Emergency stop buttons on a flat robot must be easy to strike but must not catch on the carts it drives under. Each sits in a recess in the robot's sheet-steel skirt; design that recess.

- Skirt: 1.5 mm steel, with an opening 74 mm wide and 52 high. The recess closes it from behind and must match it in colour.
- Button: for a 22 mm panel hole, clamped by a nut from behind; head 30 mm across, its top 39.5 mm above the panel with its legend disc, which is 45 mm across.
- The head may stand at most 5 mm out from the skirt's outer face, and must not lie below it.
- It must bear a hard blow with the palm.
- 800 a year, with no money for a drawing tool.

A deep-drawn cup would suit the shape, but its tool is ruled out. A cross-shaped blank of 1.5 mm DC01, laser-cut and folded up on four sides, gives the same box. The steel matches the skirt, so the two weld easily and take the same paint.

The panel lies 36 mm behind the skirt's outer face, which leaves the button's head 3.5 mm proud: a flat palm reaches it, and a passing cart leg hardly can. The walls rise 34.5 mm from the panel and meet the skirt's back.

Inside, the box measures 74 × 52 mm, flush with the opening. That leaves 22 mm to the left and right of the head for fingers to twist it free, and 11 mm above and below it. The central hole is 22.3 mm.

The walls stop 1.5 mm short at each end so that neighbouring folds don't collide, which leaves slits of about 2 mm at the corners. Folded walls on all four sides stiffen the panel against a blow.

CAD program (CadQuery, mm):

```python
"""Stop well. z = 0 is the panel's front, 36 mm behind the skirt's outer face; z points out of the robot, y up."""

import cadquery as cq

SKIN, BEND_R = 1.5, 1.5
STOP_W = 74
STOP_H = 52
STOP_DEEP = 36
STOP_HOLE = 22.3

depth = STOP_DEEP - SKIN


def bent(size, plane):
    """The section of a strip that is bent up at both ends, with this clear width inside."""
    half = size / 2
    return (
        cq.Workplane(plane)
        .moveTo(-half - SKIN, depth)
        .lineTo(-half - SKIN, BEND_R)
        .tangentArcPoint((-half + BEND_R, -SKIN), relative=False)
        .lineTo(half - BEND_R, -SKIN)
        .tangentArcPoint((half + SKIN, BEND_R), relative=False)
        .lineTo(half + SKIN, depth)
        .lineTo(half, depth)
        .lineTo(half, BEND_R)
        .tangentArcPoint((half - BEND_R, 0), relative=False)
        .lineTo(-half + BEND_R, 0)
        .tangentArcPoint((-half, BEND_R), relative=False)
        .lineTo(-half, depth)
        .close()
    )


tray = (
    bent(STOP_W, "XZ").extrude(STOP_H / 2 - BEND_R, both=True)
    .union(bent(STOP_H, "YZ").extrude(STOP_W / 2 - BEND_R, both=True))
    .cut(cq.Workplane("XY").circle(STOP_HOLE / 2).extrude(2 * SKIN, both=True))
)

result = tray
```
